This is the floor of a 310 g bedside clock for children, made 30,000 times a year. From the table and the plan's centre (x right, y back, z up, mm), a 2 thick oval shell of 103 x 80 lands on it at z 5.5, with catches at z 14.4, x ±10 in front and ±28 behind. At z 9.5 it carries a main board (screws at ±21, 27 and 9.5, -29) and a chassis (screws at ±34, 2.5 and ±34, 24.5; 2.2 locating holes at ±34, -4), all with 2.5 x 8 thread-forming screws. At the back it guides a 10 mm button with a 13 flange at x -8.5, z 15.1, and admits a plug grip of 10.6 x 8.5 at x 8.5, z 12.4. Sound must reach the board's microphone hole at 0, -31.5, through a silicone boot, 5.4 across, that is pressed into this part; and room air a 2.4 thermistor bead, hung from a 3 mm sleeve at the left end, out of reach of a 5.6 finger. Underneath it takes a self-adhesive rubber foot ring, 7 wide and 1.5 thick, sunk 0.5, and a 40 x 24 label.

So many interfaces in one piece call for injection moulding; ABS gives springy hooks and holds screws. The floor is 2 mm, with drafted posts up to z 9.5.

A lip stands 0.15 inside the shell. From it rise four hooks, freed by 1.5 slits. Each is about 1.8 thick at the root, 9.4 long and bends 0.6: 1.5 x 1.8 x 0.6 / 9.4² = 1.8% strain. The barb's underside slopes at 50°, so it holds the seam but lets go when prised.

A wall at the back carries the plug's recess and a 10.4 hole, which the button's flange cannot pass. In front a closed duct leads from a 2 mm port in the seam to a chimney that ends at z 7.6; the boot, squeezed by the board, closes the last 1.9 up to the microphone. The bead hangs in a niche 4.4 wide, open to the room and too narrow for the finger; an outlet at its inner end draws air past the bead. Slides at front and back form the ports and the outsides of the hooks.

CAD program (build123d, mm):

```python
"""Base."""

import math
from build123d import *

HEIGHT = 140
WIDTH = 103
DEPTH = 80  # front to back
PLAN_N = 2.6  # fullness of the oval plan; 2 is an ellipse
TAPER = 1.7  # lean of the sides, degrees
SEAM = 5.5  # where the shell meets the base
RIM_EDGE = [(SEAM, 0.7), (SEAM + 0.4, 0.25), (SEAM + 1.2, 0)]  # the shell's rounded lower edge: height, inset
UNDERSIDE = 1
BAND = [(UNDERSIDE, 5.5), (1.6, 3.5), (2.6, 2.2), (4, 1.2), RIM_EDGE[0]]  # the base's rounded band: height, inset
PORT = 2  # microphone port in the seam
WALL = 2
BACK_R = 150  # the bow of the shell's back, which the port wall follows
RIB = 1.2
DRAFT = 0.6
ROOT = 0.5  # radius where a boss meets its wall
SCREW_L = 8
BOSS = 5
PILOT = 2
PEG = 2
BOARD = 1.6
FLOOR = UNDERSIDE + WALL
LIP_TOP, LIP_PLAY, LIP_IN = SEAM + 3, 0.15, 3.9
FRONT_HOOK, BACK_HOOK = (10, -37.8, -86), (28, 34.4, 70)  # x, y, facing: two pairs of hooks rise from the lip and snap into the shell
HOOK_W, HOOK_SLIT, HOOK_TOP, CATCH_Z, BARB = 8, 1.5, 18, 14.4, 0.6
CATCH_ANGLE = 50  # the barb's underside, from the vertical: it holds the seam shut and lets go when the seam is prised
DECK = 9.5  # main board and chassis lie at this height
RESTS = [(-23, -3), (23, -3), (0, -3), (-12, -29)]  # posts under the main board
PORT_WALL_Y, PORT_WALL_W, PORT_WALL_TOP = 35, 34, 23  # the wall at the back that carries button and supply window
RING_OUT = 6.2
RING_IN = 13.2
RING_SUNK = 0.5
RING_GAP = 12
LABEL_AT, LABEL, LABEL_R, LABEL_T = (0, 4), (40, 24), 3, 0.2
DUCT_W, DUCT_TOP, DUCT_BORE = 4.2, 7.6, 3.2  # the microphone's duct, from the port to a chimney under the main board
BOOT = 5.4
NICHE_X, NICHE_W, NICHE_TOP, NICHE_MOUTH = (-47.3, -39.5), 4.4, 7, 4.2  # open to the room, under the base's left end; too narrow for a child's finger
NICHE_OUTLET = 2.8  # the room's air passes the bead and enters the housing here
SENSOR_AT = (-45.2, 0)
SENSOR_SLEEVE = (3, 5.5)
SENSOR_BEAD = (2.4, 3.4)
SENSOR_HOLDER = 3.5
MAIN_SCREWS = [(-21, 27), (21, 27), (9.5, -29)]
MIC_AT = (0, -31.5)
USB_AT, USB_MOUTH = (8.5, 32.2), 3.4
USB_Z = DECK + BOARD + 1.3
USB_WINDOW, USB_OPENING = (9.4, 5), (12.6, 8.8)  # USB micro-B: for the plug's shell, and for its grip of 10.6 x 8.5
USB_STOP = 1.25  # from the socket's mouth to the face behind the grip; the standard leaves 1.3
FOOT_X = 34
FOOT_SCREWS = (2.5, 24.5)
FOOT_PEG = -4
SWITCH_AXIS = 4
BUTTON_X, BUTTON_Z = -USB_AT[0], DECK + BOARD + SWITCH_AXIS
BUTTON_HOLE = 10.4
UP = (Align.CENTER, Align.CENTER, Align.MIN)
DOWN = (Align.CENTER, Align.CENTER, Align.MAX)
SLOPE = math.tan(math.radians(DRAFT))
LEAN = math.tan(math.radians(TAPER))
HOOKS = [Pos(s * x, y) * Rot(0, 0, 90 + s * (turn - 90)) for x, y, turn in (FRONT_HOOK, BACK_HOOK) for s in (-1, 1)]
FEET = [(s * FOOT_X, y) for s in (-1, 1) for y in FOOT_SCREWS]
FOOT_PEGS = [(s * FOOT_X, FOOT_PEG) for s in (-1, 1)]


def front(y, x=0, z=0):
    """A plane at y that faces the viewer; on it x and y are the product's x and z."""
    return Plane((x, y, z), x_dir=(1, 0, 0), z_dir=(0, -1, 0))


def rear(y, x=0, z=0):
    """A plane at y that faces the back; on it x runs to the product's left and y runs up."""
    return Plane((x, y, z), x_dir=(-1, 0, 0), z_dir=(0, 1, 0))


def post(d, length, mode=Mode.ADD):
    """A drafted round post or blind hole, d across at its tip."""
    Cone(d / 2 + length * SLOPE, d / 2, length, align=UP, mode=mode)


def boss(d, length, slope=SLOPE, root=ROOT):
    """A drafted post, d across at its tip, that runs out into its wall with a radius."""
    with BuildPart() as body:
        Cone(d / 2 + length * slope, d / 2, length, align=UP)
        Cylinder(2 * d, 1, align=DOWN)
        fillet(body.edges().filter_by(GeomType.CIRCLE).filter_by_position(Axis.Z, -0.1, 0.1).sort_by(SortBy.RADIUS)[0], root)
        split(bisect_by=Plane.XY)
    return body.part


def pilot_hole(depth):
    """The hole for a screw, down from a boss's top, with its lead-in."""
    Cone(PILOT / 2 + (3 - depth) * SLOPE, PILOT / 2 + 3 * SLOPE, depth, align=DOWN, mode=Mode.SUBTRACT)
    Cone(PILOT / 2, PILOT / 2 + 0.3, 0.3, align=DOWN, mode=Mode.SUBTRACT)


def peg(length):
    Cylinder(PEG / 2, length - 0.5, align=UP)
    with Locations((0, 0, length - 0.5)):
        Cone(PEG / 2, PEG / 2 - 0.3, 0.5, align=UP)


def oval(inset, z=0, shrink=1):
    """The plan at height z, inset from the widest line; shrink stays 1 in this part."""
    n, points = 2 + (PLAN_N - 2) * shrink, []
    for k in range(32):
        c, s = math.cos(k * math.pi / 16), math.sin(k * math.pi / 16)
        r = shrink * (abs(c) ** n + abs(s) ** n) ** (-1 / n)
        points.append(Vector((WIDTH / 2 - inset) * r * c, (DEPTH / 2 - inset) * r * s, z))
    return Face(Wire([Edge.make_spline(points, periodic=True, parameters=list(range(33)))]))


def along_wall(rows):
    """A solid that follows the inside of the shell's sides. rows: height, and the gap to the wall there."""
    with BuildPart() as body:
        loft([oval(WALL + (z - RIM_EDGE[-1][0]) * LEAN + gap, z) for z, gap in rows], ruled=True)
    return body.part


def catch_row(depth):
    """The row of the snaps' holding face, that deep in the wall."""
    return CATCH_Z + depth / math.tan(math.radians(CATCH_ANGLE)), -depth


def microphone_port():
    with BuildPart() as port:
        with Locations(front(MIC_AT[1] - DUCT_BORE / 4, z=SEAM)):
            Cylinder(PORT / 2, 30, align=UP)
    return port.part


def ring_outline(grow=0):
    with BuildSketch() as ring:
        add(oval(RING_OUT - grow))
        add(oval(RING_IN + grow), mode=Mode.SUBTRACT)
        Rectangle(WIDTH, RING_GAP - 2 * grow, align=(Align.MAX, Align.CENTER), mode=Mode.SUBTRACT)
    return ring.sketch


def hook_zones(width, taper):
    with BuildPart() as zones:
        with BuildSketch(Plane.XY.offset(SEAM)):
            with Locations(*HOOKS):
                Rectangle(8, width)
        extrude(amount=HOOK_TOP, taper=taper)
    return zones.part


def port_wall():
    """Flat inside; outside it is bowed and leans like the shell, with a lead-in at the top."""
    crown = DEPTH / 2 - WALL - LIP_PLAY
    with BuildPart() as wall:
        with BuildSketch(Plane.XY.offset(FLOOR)):
            with Locations((0, PORT_WALL_Y)):
                Rectangle(PORT_WALL_W, 10, align=(Align.CENTER, Align.MIN))
        extrude(amount=PORT_WALL_TOP - FLOOR, taper=DRAFT)
        with Locations(Pos(0, crown, RIM_EDGE[-1][0]) * Rot(TAPER, 0, 0) * Pos(0, -BACK_R, 0)):
            Cylinder(BACK_R, HEIGHT, mode=Mode.INTERSECT)
        chamfer(wall.edges().filter_by_position(Axis.Z, PORT_WALL_TOP - 0.1, HEIGHT).sort_by(Axis.Y)[-1], 0.4)
    return wall.part


def port_openings():
    """The button's guide, the supply window and the recess for the plug's grip."""
    with BuildPart() as openings:
        with BuildSketch(rear(PORT_WALL_Y - 0.5)):
            with Locations((-USB_AT[0], USB_Z)):
                RectangleRounded(*USB_WINDOW, 0.8)
            with Locations((-BUTTON_X, BUTTON_Z)):
                Circle(BUTTON_HOLE / 2)
        extrude(amount=30)
        with BuildSketch(rear(USB_AT[1] + USB_MOUTH + USB_STOP, USB_AT[0], USB_Z)):
            RectangleRounded(*USB_OPENING, 1.8)
        extrude(amount=30)
    return openings.part


def niche():
    """The room under the base's left end in which the thermistor hangs, with its mouth through the band and its outlet into the housing."""
    outer, inner = NICHE_X
    with BuildPart() as room:
        for left, top in ((outer, NICHE_TOP), (-WIDTH / 2 - 2, NICHE_MOUTH), (inner - NICHE_OUTLET, LIP_TOP + 1)):
            with BuildSketch():
                with Locations((inner, 0)):
                    Rectangle(inner - left, NICHE_W, align=(Align.MAX, Align.CENTER))
            extrude(amount=top, taper=DRAFT)
    return room.part


lip, barb = WALL + LIP_PLAY, catch_row(BARB)
with BuildPart() as base:
    loft([oval(inset, z) for z, inset in BAND])
    loft([oval(lip, SEAM), oval(lip + 0.1, LIP_TOP - 0.7), oval(lip + 0.5, LIP_TOP)], ruled=True)  # the lip, with a lead-in for the shell
    add(hook_zones(HOOK_W + 2 * HOOK_SLIT, -DRAFT), mode=Mode.SUBTRACT)
    add(along_wall([(SEAM - 1, LIP_PLAY), catch_row(-LIP_PLAY), barb, (barb[0] + 0.5, -BARB), (HOOK_TOP, 0.4)]) & hook_zones(HOOK_W, DRAFT))
    loft([oval(LIP_IN, FLOOR), oval(LIP_IN - 0.2, HOOK_TOP + 1)], mode=Mode.SUBTRACT)

    with Locations(*[(x, y, FLOOR) for x, y in MAIN_SCREWS + FEET]):
        add(boss(BOSS, DECK - FLOOR))
    with Locations(*[(x, y, DECK) for x, y in MAIN_SCREWS + FEET]):
        pilot_hole(SCREW_L - BOARD + 0.5)
    with Locations(*[(x, y, FLOOR) for x, y in RESTS + FOOT_PEGS]):
        add(boss(2.8, DECK - FLOOR))
    with Locations(*[(x, y, DECK) for x, y in FOOT_PEGS]):
        peg(3)

    with BuildSketch(Plane.XY.offset(FLOOR)):
        with Locations(MIC_AT):
            Rectangle(DUCT_W, DEPTH / 2 - LIP_IN + 0.5 + MIC_AT[1], align=(Align.CENTER, Align.MAX))
    extrude(amount=DUCT_TOP - FLOOR, taper=DRAFT)
    with Locations((*MIC_AT, FLOOR)):
        post(BOOT, DUCT_TOP - FLOOR)
        Cone(DUCT_BORE / 2 - 0.05, DUCT_BORE / 2, DUCT_TOP - FLOOR, align=UP, mode=Mode.SUBTRACT)
    add(microphone_port(), mode=Mode.SUBTRACT)

    with BuildSketch(Plane.XY.offset(FLOOR)):  # the niche's walls and roof, and the thermistor's holder
        with Locations((NICHE_X[1] + RIB, 0)):
            Rectangle(NICHE_X[1] - NICHE_X[0] + 2 * RIB, NICHE_W + 2 * RIB, align=(Align.MAX, Align.CENTER))
    extrude(amount=LIP_TOP - FLOOR, taper=DRAFT)
    add(niche(), mode=Mode.SUBTRACT)
    with Locations((*SENSOR_AT, LIP_TOP)):
        post(BOSS, SENSOR_HOLDER)
        Cone(SENSOR_SLEEVE[0] / 2 + 0.05, SENSOR_SLEEVE[0] / 2 + 0.1, SENSOR_HOLDER, align=UP, mode=Mode.SUBTRACT)
        Cylinder(SENSOR_BEAD[0] / 2 + 0.1, WALL, align=DOWN, mode=Mode.SUBTRACT)

    with BuildSketch(Plane.XY.offset(UNDERSIDE)):
        add(ring_outline(0.2))
    extrude(amount=RING_SUNK, mode=Mode.SUBTRACT)
    with BuildSketch(Plane.XY.offset(UNDERSIDE)):
        with Locations(LABEL_AT):
            RectangleRounded(LABEL[0] + 1, LABEL[1] + 1, LABEL_R + 0.5)
    extrude(amount=LABEL_T + 0.1, mode=Mode.SUBTRACT)

    with Locations((0, PORT_WALL_Y, SEAM)):  # the lip gives way to the port wall
        Box(PORT_WALL_W + 2 * HOOK_SLIT, 10, HOOK_TOP, align=(Align.CENTER, Align.MIN, Align.MIN), mode=Mode.SUBTRACT)
    add(port_wall())
    add(port_openings(), mode=Mode.SUBTRACT)

result = base.part
```
